We need the output of a robot's shoulder joint: it takes torque from the gear's hub into the neighbouring housing. The joint peaks at 1,147 N m, and its brake can jerk it with 1,600. z = 0 is the joint's own front face, positive inward.

- Crossed roller bearing: inner ring, bore 130 mm, front face at z 12. This piece must clamp it.
- Hub: face at z 14, twelve M8 threads on 110 mm. Inside them, eight M12 heads, 18 mm across, on a 54 mm circle stand forward. Round the face's edge, from 127 mm out to the bearing's bore, runs a rebate 0.65 mm deep with an O-ring of 1 mm cord; this piece must close it, to keep the grease in.
- Seal: its lip runs on 140 mm, between z 0 and 7.
- Neighbour: a socket, bore 168 mm and 20 mm deep, mouth at z −1.5. Eighteen M6 screws come in radially at half depth. A 6 mm pin, 14 mm inside the mouth, reaches in to radius 79.7 mm.

Cables pass through the middle. 500 a year.

Every face here is round about one axis, so it is turned from bar, in 7075 because eighteen loaded threads sit in its rim. The seal's lip runs on bare aluminium, so its wear is to be tested.

The spigot is 0.08 mm under the socket's bore. Its wall is 19.5 mm thick, which gives the M6 screws thread to spare. A slot 6.04 mm wide and 9.5 mm deep in its end slides over the pin.

Behind it a 140 mm neck carries the seal and presses on the bearing's inner ring. The rear face stops 0.15 mm short of the hub, so the twelve M8 screws clamp the ring and not hub against flange. That leaves the O-ring 0.15 + 0.65 = 0.8 mm, which squeezes it by a fifth.

The ring passes the torque on by friction. At about 17 kN a screw and a friction of 0.12 it bears 12 × 17,000 × 0.12 × 0.0675 = 1,650 N m, barely over the brake's jerk, so this grip is to be tested. The web is nearly 10 mm thick, and its 73 mm bore clears the M12 heads and lets the cables through.

CAD program (CadQuery, mm):

```python
"""Output flange 45. Its screws stand close to the crossed roller's inner ring, and draw it onto that ring, short of the hub."""

import cadquery as cq

CLEAR = {3: 3.4, 4: 4.5, 5: 5.5, 6: 6.6, 8: 9, 10: 11, 12: 13.5}
CAP_HEAD = {3: 5.5, 4: 7, 5: 8.5, 6: 10, 8: 13, 10: 16, 12: 18}
FIT, WIDE_FIT = 0.04, 0.08  # play of a pilot, off the shaft; the same in a housing's large bores
LEAD_IN = 0.5
NIP = 0.15  # a clamped ring stands this far proud of its seat: more than its width may fall short
SINK = 0.3  # countersunk heads lie this far under a round face
SIDES = (-1, 1)
GAP = 1.5
BAND_T = 1.5
FLANGE_SCREWS = 12

# A spigot in a socket, clocked by a pin in a slot and held by radial countersunk screws under a flush band
spigot, outside, depth = 168, 191, 20
m, screws = 6, 18
pin = (6, 14)  # diameter, length
seat = outside - 2 * BAND_T
pin_tip = seat / 2 - SINK - pin[1]
slot = (pin[0] + FIT, 1.5 * pin[0] + 0.5)  # width, depth

# z runs from the housing's output face toward the cap, x toward the branch.
clamp = (12, 5, 176, 6, 12, 35)  # thickness, lip, screw circle, thread, screws, their length
roller = (130, 160, 15)  # bore, outside, width
seal = (140, 155, 7)
flange_web = 10
flange_screw = (110, 8, 20)  # screw circle, thread, screw length
boss = (72, 36, 14, 54, 12, 20)  # outside, bore, thickness, screw circle, thread, screw length
roller_z = clamp[0]
hub_z = roller_z + 2


def outline(points):
    """The corners of a closed outline through the points; a third number chamfers that corner."""
    corners = []
    for k, (u, v, *cut) in enumerate(points):
        here = cq.Vector(u, v)
        beside = [cq.Vector(*points[(k + step) % len(points)][:2]) for step in SIDES]
        corners += [here + (other - here).normalized() * cut[0] for other in beside] if cut else [here]
    return [(p.x, p.y) for p in corners]


def turned(*points):
    """A round piece, from the (diameter, z) or (diameter, z, chamfer) of its half section."""
    corners = outline([(d / 2, *rest) for d, *rest in points])
    return cq.Workplane("XZ").polyline(corners).close().revolve(360, (0, 0, 0), (0, 1, 0))


front, floor, back = -GAP - depth, hub_z - flange_web, hub_z - NIP
dish, bore = seal[0] - 11, boss[3] + CAP_HEAD[boss[4]] + 1

flange = turned((dish, front, LEAD_IN), (spigot - WIDE_FIT, front, 1), (spigot - WIDE_FIT, -GAP, LEAD_IN), (seal[0], -GAP, 1), (seal[0], roller_z, LEAD_IN), (roller[0] - FIT, roller_z),
                (roller[0] - FIT, back, LEAD_IN), (bore, back, 0.3), (bore, floor), (dish, floor))

flange_holes = (
    cq.Workplane("XY", origin=(0, 0, floor))
    .polarArray(flange_screw[0] / 2, 15, 360, FLANGE_SCREWS)
    .circle(CLEAR[flange_screw[1]] / 2)
    .extrude(flange_web)
)

# radial threads, through the spigot's wall
thread = cq.Solid.makeCylinder(m / 2, (spigot - dish) / 2 + 2, cq.Vector(1, 0, 0), cq.Vector(-1, 0, 0))
threads = (
    cq.Workplane("XY", origin=(0, 0, -GAP - depth / 2))
    .polarArray(spigot / 2, 180 / screws, 360, screws)
    .eachpoint(lambda spot: thread.moved(spot), True)
)

# in the end of a spigot, for its socket's pin
pin_slot = (
    cq.Workplane("XY", origin=(pin_tip + pin[1] / 2, 0, front))
    .slot2D(pin[1] + slot[0], slot[0])
    .extrude(slot[1])
)

result = flange.cut(flange_holes).cut(threads).cut(pin_slot)
```
